- Piston rod of a knee damper, with a stroke of 48.5 mm.
- Datum: the upper face of the aluminium piston, which is 12 mm long.
- The rod's eye seats at 68.5 mm, on a 10 mm neck; its pin lies 10 mm further. The eye brings a male M6 thread, 10 mm long.
- The rod runs in a bronze guide of 10.08 mm bore and through a seal and a wiper for a 10 mm rod.
- Push: 5.32 kN at hard braking, over 129 mm between the damper's end pivots. Pull: up to 4.2 kN.
- The piston must sit true to the rod, as it has only 0.2 mm of room round it in the cylinder.
- Oil inside, rain and grit outside.
- 300 needed each year.

Seal and guide set the diameter at 10 mm and ask for a hard, smooth surface. Hardened shaft steel, ground and chromed, gives that. Buckling is no concern: pinned over the full 129 mm, the rod has an Euler load of 61 kN, but that means 780 MPa, and the steel's core yields sooner. With its yield taken at 400 MPa, Johnson's formula gives 27 kN, five times the push.

Below the datum a 7 mm pilot, 2.5 mm long with 0.03 mm of play, centres the piston; a thread alone would let it sit askew. An M6 stud follows and ends level with the piston's lower face. Push goes through the shoulder round the pilot, 5.32 kN / 33 mm² = 160 MPa, which 7075 bears. Pull goes through the stud's relief, 4.6 mm across: 4.2 kN / 16.6 mm² = 253 MPa.

The upper end is tapped M6, 12 mm deep, so that the eye's stud seats on its shoulder before it bottoms. A small chamfer there leads the rod through its seals.

The part in build123d (millimetres):

```python
"""Rod."""

import math
from build123d import *

LEAD_IN = 0.5
STUD_RELIEF = 2
PITCH = {2: 0.4, 2.5: 0.45, 3: 0.5, 5: 0.8, 6: 1, 8: 1.25}
DOWN = (0, 0, -1)


def tan(angle):
    return math.tan(math.radians(angle))


JOURNAL_PLAY = 0.03
ROD_D, ROD_LENGTH, ROD_STUD, ROD_PILOT, ROD_PILOT_LENGTH = 10, 68.5, 6, 7, 2.5
PISTON_LENGTH = 12
EYE_STUD = 6
EYE_STUD_LENGTH = 10


def half_section(points):
    """The half section (r, z) of a turned piece; a third number is the radius of the arc that leads to that point."""
    with BuildSketch(Plane.XZ) as sketch:
        with BuildLine():
            for a, b in zip(points, points[1:] + points[:1]):
                RadiusArc(a[:2], b[:2], b[2]) if len(b) > 2 else Line(a[:2], b[:2])
        make_face()
    return sketch.sketch


def turned(points):
    with BuildPart() as piece:
        revolve(half_section(points), Axis.Z)
    return piece.part


def hole(at, way, d, depth, lead=0.0, flat=False):
    """Cuts a hole from the piece in hand: drilled with its point, or flat-bottomed; lead is the chamfer at its mouth."""
    mouth = [(d / 2 + lead, 0), (d / 2, lead)] if lead else [(d / 2, 0)]
    add(Plane(at, z_dir=way) * turned([(0, 0), *mouth, (d / 2, depth), (0, depth + (0 if flat else d / 2 / tan(59)))]), mode=Mode.SUBTRACT)


def tap_drill(d, pitch=None):
    return round(d - (pitch or PITCH[d]) + 0.001, 1)


def tapped(at, way, d, depth):
    """A blind thread, drilled three pitches deeper."""
    hole(at, way, tap_drill(d), depth + 3 * PITCH[d])
    hole(at, way, d, depth, flat=True)


def grooved(radius, groove):
    start, width, root = groove
    return [(radius, start), (root / 2, start), (root / 2, start + width), (radius, start + width)]


def plain_round(d, start, end, lead=LEAD_IN):
    return [(d / 2 - lead, start), (d / 2, start + lead), (d / 2, end - lead), (d / 2 - lead, end)]


def stud(d, start, end):
    """A threaded end with its chamfer, and its relief at the shoulder."""
    return [(d / 2 - 0.8, start), (d / 2, start + 0.8), *grooved(d / 2, (end - STUD_RELIEF, STUD_RELIEF, d - 1.4 * PITCH[d]))[:3]]


ROD_OUTSIDE = [*stud(ROD_STUD, -PISTON_LENGTH, -ROD_PILOT_LENGTH), *plain_round(ROD_PILOT - JOURNAL_PLAY, -ROD_PILOT_LENGTH, 0)[:2],
               ((ROD_PILOT - JOURNAL_PLAY) / 2, 0), (ROD_D / 2, 0), (ROD_D / 2, ROD_LENGTH - 1), (ROD_D / 2 - 0.3, ROD_LENGTH)]

with BuildPart() as rod:
    revolve(half_section([(0, -PISTON_LENGTH), *ROD_OUTSIDE, (0, ROD_LENGTH)]), Axis.Z)
    tapped((0, 0, ROD_LENGTH), DOWN, EYE_STUD, EYE_STUD_LENGTH + 2)

result = rod.part
```
